Design the right-hand lens, as seen from the front (the wearer's left), for metal sunglasses: category 3 to ISO 12312-1, with power within 0.12 dioptre. We need 3,000 a year, and as many of the opposite hand.

It sits in a metal rim that a screw closes to a fixed girth. The rim's groove is a 120 degree V, 0.5 mm deep, running on a sphere of 87.1 mm radius. Laid flat about the lens centre by stereographic projection, x toward the temple and y up, the groove's root follows these corners (x/y/radius, mm): 26.2/18.1/7.2, 14.8/20.6/49, -27.8/21.1/7.2, -26.9/7.3/59, -25.4/-2.0/22, -11.5/-20.5/17.7, 10.7/-20.9/59, 24.7/-19.1/10.7, 27.6/-1.7/69.

The lens must not rattle or turn. The curve is the trade's base 6. Expect sunscreen, wiping and a hot car. The pair of lenses may weigh 10 g.

Weight points to polycarbonate: at 1.8 mm thick this outline weighs about 4.2 g, where glass would weigh nearly 9 g.

The front radius is 88 mm, which is base 6, and the rear is 86.2 mm from the same centre. The wall is therefore even, which suits moulding. The power is 0.586 x (1/88 - 1/86.2 + 0.586 x 1.8/(1.586 x 88 x 86.2)) per mm, or -0.09 dioptre. Because the blank is spherical, one tinted, hard-coated moulding is edged for either hand.

The 120 degree bevel is centred on the 87.1 mm sphere and takes the whole edge, so both faces end close to the rim's inner edge. It is cut 0.03 mm full all round, which leaves the rim taut once its screw is home. The tip is blunted to 0.2 mm and clears the groove's root by about 0.03 mm, so the flanks do the bearing. The squared outline stops the lens from turning. The tint's filter values are to be tested.

The model, in CadQuery:

```python
"""Lens right, as seen from the front: x toward the temple, y up, z out of the front face."""

from math import cos, radians, sin, tan
import cadquery as cq

LENS_R, LENS_T = 88, 1.8  # front radius and thickness
MID_R = LENS_R - LENS_T / 2  # the sphere on which bevel and groove lie
BEVEL, BEVEL_LAND = 120, 0.2  # the trade's standard lens bevel; its blunt tip clears the groove's root
LAND_AT = BEVEL_LAND / 2 / sin(radians(BEVEL / 2))  # along a flank
LENS_OVER = 0.03  # the bevel is full by this much, so that the rim is taut once its screw is home
RIM_WALL = 0.8  # behind a V groove 0.5 deep, which is milled in the formed rim instead of rolled into the wire
RIM_CORNERS = [(26.9, 18.7, 8), (14.9, 21.4, 50), (-28.7, 21.9, 8), (-27.7, 7.2, 60), (-26.2, -2.3, 23),
               (-11.9, -21.3, 18.5), (10.7, -21.7, 60), (25.4, -19.8, 11.5), (28.4, -1.7, 70)]
SPHERE_CENTRE = cq.Vector(0, 0, -MID_R)


def on_sphere(p):
    """Wraps a flat point onto the lens's sphere, so that tangent arcs stay tangent arcs."""
    k = 1 / (1 + (p.Length / (2 * MID_R)) ** 2)
    return cq.Vector(k * p.x, k * p.y, 2 * MID_R * (k - 1))


def rim_path():
    """The arcs of the rim's outer edge, closed."""
    points = [cq.Vector(x, y) for x, y, _ in RIM_CORNERS]
    corners = []  # start, middle and end of each rounded corner
    for i, (*_, r) in enumerate(RIM_CORNERS):
        p = points[i]
        back = (points[i - 1] - p).normalized()
        ahead = (points[(i + 1) % len(points)] - p).normalized()
        half = back.getAngle(ahead) / 2
        reach = r / tan(half)
        middle = p + (back + ahead).normalized() * (r / sin(half) - r)
        corners.append((p + back * reach, middle, p + ahead * reach))

    arcs = []
    for i, (start, middle, end) in enumerate(corners):
        following = corners[(i + 1) % len(corners)][0]
        arcs.append((start, middle, end))
        arcs.append((end, (end + following) * 0.5, following))
    return [cq.Edge.makeThreePointArc(*(on_sphere(p) for p in arc)) for arc in arcs]


def rim_station(arc):
    """Across the rim wire: x outward, y toward the wearer, z along the wire."""
    start, along = arc.startPoint(), arc.tangentAt(0)
    return cq.Plane(origin=start, xDir=along.cross(start - SPHERE_CENTRE), normal=along)


def lens_sphere(radius):
    return cq.Workplane(cq.Plane(origin=SPHERE_CENTRE, xDir=(0, 0, -1), normal=(1, 0, 0))).sphere(radius)


def flank(side, along, over=0):
    """Across the rim wire: a point so far from the groove's root on its front (-1) or rear (1) flank."""
    angle = radians(BEVEL / 2)
    return (over - RIM_WALL - along * cos(angle), side * along * sin(angle))


def make_lens_right():
    path = rim_path()
    edge = [flank(side, along, LENS_OVER) for side, along in ((-1, LENS_T), (-1, LAND_AT), (1, LAND_AT), (1, LENS_T))]
    bevel = (
        cq.Workplane(rim_station(path[0]))
        .polyline([*edge, (LENS_T, 0)])
        .close()
        .sweep(cq.Workplane(obj=cq.Wire.assembleEdges(path)), isFrenet=True, transition="transformed")
    )
    lens = lens_sphere(LENS_R).cut(lens_sphere(LENS_R - LENS_T)).cut(bevel)
    return cq.Workplane(obj=min(lens.solids().vals(), key=lambda s: s.Volume()))


result = make_lens_right()
```
